Each corner of a 14 g toy quadcopter needs a fender that meets a flat wall before the propeller does, and that an owner can change with a small screwdriver. Taking the motor axis and the deck under the part as datum, it fits round a collar 8.2 mm across and 3.1 high with four grooves, 1.4 wide and 0.4 deep, at 45° to the outward direction, and a pilot hole for a 1.2 x 5 mm screw lies 5.45 mm outward. The 30 mm propeller's blades sweep from 6.3 to 8 mm above the deck, walls may come from either side at 45° to outward, and no point may lie more than 31 mm from the axis towards them; a 1.5 m fall can put 0.2 J on one corner, and 800,000 are wanted a year.

A fender this light has to bend rather than resist, so it is PP, injection moulded in one piece. The parting follows the spokes' centre line up from ring to bow, so no slides are needed.

- The ring is 1.4 mm high with an 8.3 mm bore. Four keys, 1.2 mm wide, stop it turning, so one screw is enough. A closed ring couldn't pass the 30 mm propeller above it, and the owner would have to pull the propeller off its shaft first. So the ring has a 4 mm gap toward the body, which lets the propeller's 3.5 mm hub through. The owner turns the blades aside, takes out the screw, lifts the fender 3.1 mm off the collar and draws it outward; the ring's top is then 4.5 mm above the deck, 1.8 mm under the blades.
- Two 1.3 mm spokes, 80° apart, run level about 5 mm under the blades and rise outside them, about 6 mm clear of the tips.
- The bow is a 1.5 mm rod on a 23 mm radius, centred 8.9 mm above the deck. It reaches 24.6 mm towards each wall against the blade's 15. Past the spokes it thins to 0.9 mm and ends in 1.6 mm beads.

A 1 N push beside one spoke can put 8.2 N mm on it, or 38 MPa, about where PP yields. It will not absorb the whole fall; whether it breaks is to be tested.

The model, in CadQuery:

```python
"""Guard."""

import math
import cadquery as cq

CLEAR_D = 1.5
POD_RIM = (0, 5.4, 7.1, 1.65, 9.5, 3)
COLLAR_D = 8.2
KEY_W, KEY_DEPTH = 1.4, 0.4
RING_H, RING_EDGE, RING_PLAY = 1.4, 0.4, 0.05
RING_GAP = 4  # toward the body: the propeller's 3.5 mm hub passes through it when the guard is changed
GUARD_SCREW_AT = POD_RIM[2] - POD_RIM[3]  # in the ring's point
RAIL_CENTRE, RAIL_R, RAIL_RISE, RAIL_HALF = 1.3, 23, 8.2, 53
RAIL_D, RAIL_END_D, BEAD_D = 1.5, 0.9, 1.6
SPOKE_D, SPOKE_AT, SPOKE_KNEE, KNEE_R, CREST_R = 1.3, 40, 17.6, 3, 1


def polar(radius, degrees, x=0):
    return x + radius * math.cos(math.radians(degrees)), radius * math.sin(math.radians(degrees))


def teardrop(radius, point, point_r):
    """Outline of the ring: a circle drawn out to a point at +x."""
    fore = math.degrees(math.acos((radius - point_r) / (point - point_r)))
    return (
        cq.Workplane("XY")
        .moveTo(*polar(point_r, -fore, point - point_r))
        .threePointArc((point, 0), polar(point_r, fore, point - point_r))
        .lineTo(*polar(radius, fore))
        .threePointArc((-radius, 0), polar(radius, -fore))
        .close()
    )


def spoke_line(start):
    """Centre line of a spoke in its own upright plane, from the rail's centre: level, up, and level again into the rail."""
    low, high = RING_H / 2, RING_H / 2 + RAIL_RISE
    crest = RAIL_R - 0.6
    slope = math.atan2(RAIL_RISE, crest - SPOKE_KNEE)
    dx, dz = math.cos(slope), math.sin(slope)
    knee_t, crest_t = KNEE_R * math.tan(slope / 2), CREST_R * math.tan(slope / 2)
    return (
        cq.Workplane("XZ")
        .moveTo(start, low)
        .lineTo(SPOKE_KNEE - knee_t, low)
        .tangentArcPoint((SPOKE_KNEE + knee_t * dx, low + knee_t * dz), relative=False)
        .lineTo(crest - crest_t * dx, high - crest_t * dz)
        .tangentArcPoint((crest + crest_t, high), relative=False)
        .lineTo(RAIL_R + 0.1, high)
        .wire()
    )


def spoke():
    start = COLLAR_D / 2 - RAIL_CENTRE + 0.7
    return (
        cq.Workplane("YZ", origin=(start, 0, RING_H / 2))
        .circle(SPOKE_D / 2)
        .sweep(spoke_line(start))
    )


def rail():
    """The bow that fends off walls: it thins beyond the spokes and ends in two beads."""
    sections = []
    for k in range(-10, 11):
        angle = RAIL_HALF * k / 10
        beyond = max(abs(angle) - SPOKE_AT, 0) / (RAIL_HALF - SPOKE_AT)
        plane = cq.Plane(
            origin=(*polar(RAIL_R, angle), 0),
            xDir=(0, 0, 1),
            normal=(*polar(1, angle + 90), 0),
        )
        sections.append(cq.Workplane(plane).circle((RAIL_D - (RAIL_D - RAIL_END_D) * beyond) / 2).val())
    bow = cq.Workplane(obj=cq.Solid.makeLoft(sections))
    for side in (1, -1):
        bead = (
            cq.Workplane("XY")
            .sphere(BEAD_D / 2)
            .rotate((0, 0, 0), (0, 0, 1), side * (RAIL_HALF + 90))
            .translate((*polar(RAIL_R, side * RAIL_HALF), 0))
        )
        bow = bow.union(bead)
    return bow


def bore():
    """The keyed bore, the gap for the hub and the screw's hole."""
    keys = (
        cq.Workplane("XY")
        .polarArray(COLLAR_D / 2 + RING_PLAY, 45, 360, 4)
        .rect(2 * KEY_DEPTH, KEY_W - 4 * RING_PLAY)
        .extrude(RING_H)
    )
    gap = cq.Workplane("XY").center(-POD_RIM[1], 0).rect(POD_RIM[1], RING_GAP).extrude(RING_H)
    screw = cq.Workplane("XY").center(GUARD_SCREW_AT, 0).circle(CLEAR_D / 2).extrude(RING_H)
    return (
        cq.Workplane("XY")
        .circle(COLLAR_D / 2 + RING_PLAY)
        .extrude(RING_H)
        .cut(keys)
        .union(gap)
        .union(screw)
    )


def make_guard():
    guard = teardrop(*POD_RIM[1:4]).extrude(RING_H).faces("|Z").edges().fillet(RING_EDGE)
    for side in (1, -1):
        guard = guard.union(
            spoke().rotate((0, 0, 0), (0, 0, 1), side * SPOKE_AT).translate((RAIL_CENTRE, 0, 0))
        )
    guard = guard.union(rail().translate((RAIL_CENTRE, 0, RING_H / 2 + RAIL_RISE)))
    return guard.cut(bore())


result = make_guard()
```
